This cover closes a floor robot's fan housing and joins it to the dust bin above and the floating suction mouth below. From the fan axis (y forward) and the plane of the housing's top, it rests on screw posts at x -34, y -36; x 41, y -14; and x ±34, y 79. It has to close a spiral reaching 40 mm from the axis and its outlet, which ends at x 34 between y -40 and -18, feed a 40 mm fan inlet with the fan wheel 1.2 mm below the plane, carry a rubber sleeve round a 54 x 11 mm passage at y 51 to 62, seat a 4 mm coil spring at y 70.5, keep down the mouth's 3 mm trunnions (y 80, 12.4 mm below, x ±22 to ±26), and stop the mouth's hooks (out to x ±42, y 46 to 53, tops 12.4 mm below) after 7.5° of lift. The bin's two sealing edges stop 3.6 mm above the plane, its pipe over the fan is 41 mm wide, and with the bin out a child's 5.6 mm test finger must not reach the fan.

So many neighbours meet here that one ABS moulding is the cheapest way to place them all from a single plate. The plate is 1.6 mm thick, which leaves 2 mm below the bin's edges for squeezed foam seals.

Over the fan inlet lies a grille of seven bars, 1.3 mm wide at 5 mm pitch, with two cross bars. Its widest gap, at the rim, is 4.4 mm, so the 5.6 mm finger stays out. It rises 3.5 mm above the plate as a dome, which makes the bars deeper and so stiffens it, and it fits inside the bin's pipe. It adds no open area, since the bars reach down to the plate's underside.

Downward, a tapered 3 mm spout takes the sleeve's stretched cuff. Two posts end 0.2 mm above the trunnions, so they hold the mouth without pinching it. Two more posts meet its hooks at 7.5°, and a short peg centres the spring.

All of it points up or down, so a two-part mould without slides is enough.

The part in CadQuery (millimetres):

```python
"""Fan cover. Closes the volute, holds the trunnions of the suction mouth (INLET below) down and carries the bin's gaskets.

z = 0 is the floor: the plane of the housing's top lies at z = 26.4, and the fan axis at y = -12.
"""

import math
import cadquery as cq

FINE_DRAFT = 0.6
SMALL, MEDIUM, LARGE = 2.2, 2.6, 2.9  # tapping screws
CLEAR = {SMALL: 2.5, MEDIUM: 2.9, LARGE: 3.3}
FAN_Y = -12
EYE_D = 40
DECK = 26.4  # underside of the fan cover
DECK_TOP = DECK + 1.6
DECK_SCREWS = [(-34, -48), (41, -26), (-34, 67), (34, 67)]
GRILLE_PITCH, GRILLE_BAR, GRILLE_DOME = 5, 1.3, (12, 3.5)  # radius of the dome's crown, and its height
THROAT = (27, 39, 50)
INLET_PIVOT = (68, 14)
INLET_LIFT = 7.5
SPOUT = 3
INLET_ARM = (18, 22)
TRUNNION = (3, 26)
HOOK, INLET_SPRING_Y = (42, 34, 41), 58.5


def level(z, y=0):
    """A horizontal workplane at height z, with its origin at (0, y)."""
    return cq.Workplane("XY", origin=(0, y, z))


def duct(size, grow=0, radius=4):
    """A rounded opening, symmetric about x = 0, from its half width, rear and front."""
    half, rear, front = size
    return (
        cq.Sketch()
        .push([(0, (rear + front) / 2)])
        .rect(2 * (half + grow), front - rear + 2 * grow)
        .reset()
        .vertices()
        .fillet(radius + grow)
        .reset()
    )


def spout(root):
    """The tapered stub that a cuff of the sleeve is stretched over; suction mouth and fan cover then trap the sleeve between them."""
    wall, tip = 1.3, 0.9
    taper = math.degrees(math.atan((wall - tip) / (SPOUT / 2)))
    stub = level(root).placeSketch(duct(THROAT, wall)).extrude(-SPOUT / 2)
    end = level(root - SPOUT / 2).placeSketch(duct(THROAT, wall)).extrude(-SPOUT / 2, taper=taper)
    return stub.union(end)


pivot_y, pivot_z = INLET_PIVOT
stop = pivot_z + (pivot_y - HOOK[1] - 1) * math.tan(math.radians(INLET_LIFT))

cover = (
    level(DECK)
    .polyline([(45, -56), (45, 62), (38, 62), (38, pivot_y + 4), (-38, pivot_y + 4), (-38, 62), (-45, 62), (-45, -56)])
    .close()
    .extrude(DECK_TOP - DECK)
)
cover = cover.edges("|Z").edges(">>Y[-2]").edges("not (<X or >X)").fillet(1)
cover = cover.edges("|Z").edges("<X or >X").edges(">Y").fillet(3)
cover = cover.edges("|Z").edges(">Y").fillet(3)
cover = cover.edges("|Z").edges("<Y").fillet(12)

cover = cover.union(spout(DECK))
opening_height = DECK_TOP - DECK + SPOUT
cover = cover.cut(level(DECK - SPOUT).placeSketch(duct(THROAT)).extrude(opening_height, taper=FINE_DRAFT))
cover = cover.cut(level(DECK - SPOUT, FAN_Y).circle(EYE_D / 2).extrude(opening_height, taper=FINE_DRAFT))

# A domed grille with two cross bars keeps a child's finger from the impeller
crown, rise = GRILLE_DOME
bar_height = DECK_TOP + rise + 1 - DECK
bars = (
    level(DECK, FAN_Y)
    .rarray(GRILLE_PITCH, 1, 7, 1)
    .rect(GRILLE_BAR, 2 * EYE_D)
    .extrude(bar_height, taper=FINE_DRAFT)
)
cross_bars = (
    level(DECK, FAN_Y)
    .rarray(1, crown, 1, 2)
    .rect(2 * EYE_D, GRILLE_BAR)
    .extrude(bar_height, taper=FINE_DRAFT)
)
dome = (
    cq.Workplane("XZ", origin=(0, FAN_Y, 0))
    .polyline([
        (0, DECK),
        (EYE_D / 2 + 0.5, DECK),
        (EYE_D / 2 + 0.5, DECK_TOP),
        (EYE_D / 2 - 0.1, DECK_TOP),
        (EYE_D / 2 - 1.5, DECK_TOP + 1.5),
        (crown, DECK_TOP + rise),
        (0, DECK_TOP + rise),
    ])
    .close()
    .revolve(360, (0, 0, 0), (0, 1, 0))
)
cover = cover.union(bars.union(cross_bars).intersect(dome))

cover = cover.cut(level(DECK).pushPoints(DECK_SCREWS).circle(CLEAR[SMALL] / 2).extrude(DECK_TOP - DECK))

# Keepers over the trunnions
x0, x1 = INLET_ARM[1] + 1, TRUNNION[1] - 0.5
cover = cover.union(
    level(DECK)
    .pushPoints([(side * (x0 + x1) / 2, pivot_y) for side in (1, -1)])
    .rect(x1 - x0, 2 * 1.45)
    .extrude(pivot_z + TRUNNION[0] / 2 + 0.2 - DECK, taper=FINE_DRAFT)
)

# Stops for the hooks
x0, x1 = HOOK[0] - 2.5, HOOK[0] - 0.7
y0, y1 = HOOK[1] + 0.9, HOOK[2]
cover = cover.union(
    level(DECK)
    .pushPoints([(side * (x0 + x1) / 2, (y0 + y1) / 2) for side in (1, -1)])
    .rect(x1 - x0, y1 - y0)
    .extrude(stop - DECK, taper=FINE_DRAFT)
)

# Spring post
cover = cover.union(level(DECK, INLET_SPRING_Y).circle(3 / 2).extrude(-2.5, taper=4))

result = cover
```
